A wall cabinet for a transfer switch, built 2,000 times a year for dusty, sometimes splashed rooms at 40 °C, needs a bottom that keeps it to IP54 and completes the frame its door seals on. From the outer back face, underside and centreline: the shell of back and sides is 1.5 mm steel, 400 wide, with inside corners of 1.5 radius, and at 177 forward its sides turn 20 inward, then forward again as lips to 194.7, where they meet 5 mm foam on a door face at 198. Below hangs a 346 x 160 gland plate with up to 300 N of cables, centred 88.5 forward, on six 4.8 mm sheet-metal screws at 0 and 164 to each side, 17.5 and 159.5 forward; its gasket's 319 x 113 window must stay clear.

The floor has to close the shell, carry the gland plate and continue the sealing lip along the bottom. I cut it by laser from 1.5 mm DC01, which welds readily to the shell, and fold it twice; 2,000 a year doesn't pay for a die.

It is 397 wide, so it fits between the sides, and its rear corners are rounded 1.5 to sit in the shell's bends. At the front it rises 20 and turns forward to 194.7, level with the side lips, so the foam is pressed from 5 to 3.3 mm here too. The flange's ends are mitred at 45 degrees to meet those of the sides.

The opening is 320 x 119. That clears the gasket's window and still leaves at least 13 mm of land over the plate's rim. Six 3.8 mm holes let the screws form their own threads. Powder coating comes after welding, so it covers the seams too.

CAD program (CadQuery, mm):

```python
"""Floor."""

import cadquery as cq

WIDTH = 400
DEPTH = 200
SHEET, BEND = 1.5, 1.5
FOLD = SHEET + BEND
BODY_DEPTH = 177
RIM, LIP_DEPTH = 20, 194.7  # gutter and sealing lip
OPENING, OPENING_R = (320, 119), 6
GLAND_SCREWS = (164, 142)
GLAND_PILOT = 3.8


def make_roof():
    """Lies between the sides, outer face at z = 0, with its rim mitred to theirs."""
    side, lip = WIDTH / 2, WIDTH / 2 - RIM
    roof = (
        cq.Workplane("YZ")
        .moveTo(-LIP_DEPTH, RIM)
        .lineTo(-BODY_DEPTH - BEND, RIM)
        .tangentArcPoint((-BODY_DEPTH, RIM - BEND), relative=False)
        .lineTo(-BODY_DEPTH, FOLD)
        .tangentArcPoint((-BODY_DEPTH + FOLD, 0), relative=False)
        .lineTo(-SHEET, 0)
        .lineTo(-SHEET, SHEET)
        .lineTo(-BODY_DEPTH + FOLD, SHEET)
        .tangentArcPoint((-BODY_DEPTH + SHEET, FOLD), relative=False)
        .lineTo(-BODY_DEPTH + SHEET, RIM - BEND)
        .tangentArcPoint((-BODY_DEPTH - BEND, RIM + SHEET), relative=False)
        .lineTo(-LIP_DEPTH, RIM + SHEET)
        .close()
        .extrude(WIDTH / 2 - SHEET, both=True)
        .faces(">Y").edges("|Z").fillet(BEND)
    )
    mitre = (
        cq.Workplane("XZ", origin=(0, FOLD - BODY_DEPTH, 0))
        .polyline([(side, 0), (side, RIM + SHEET), (lip - SHEET, RIM + SHEET), (lip - SHEET, RIM - BEND),
                   (lip + BEND, RIM - BEND), (side - FOLD, FOLD), (side - FOLD, 0)])
        .close()
        .extrude(DEPTH)
    )
    return roof.cut(mitre).cut(mitre.mirror("YZ"))


middle = -BODY_DEPTH / 2
opening = (
    cq.Workplane("XY", origin=(0, middle, 0))
    .rect(*OPENING)
    .extrude(SHEET)
    .edges("|Z").fillet(OPENING_R)
)
gland_pilots = (
    cq.Workplane("XY", origin=(0, middle, 0))
    .rarray(*GLAND_SCREWS, 3, 2)
    .circle(GLAND_PILOT / 2)
    .extrude(SHEET)
)

result = make_roof().cut(opening).cut(gland_pilots)
```
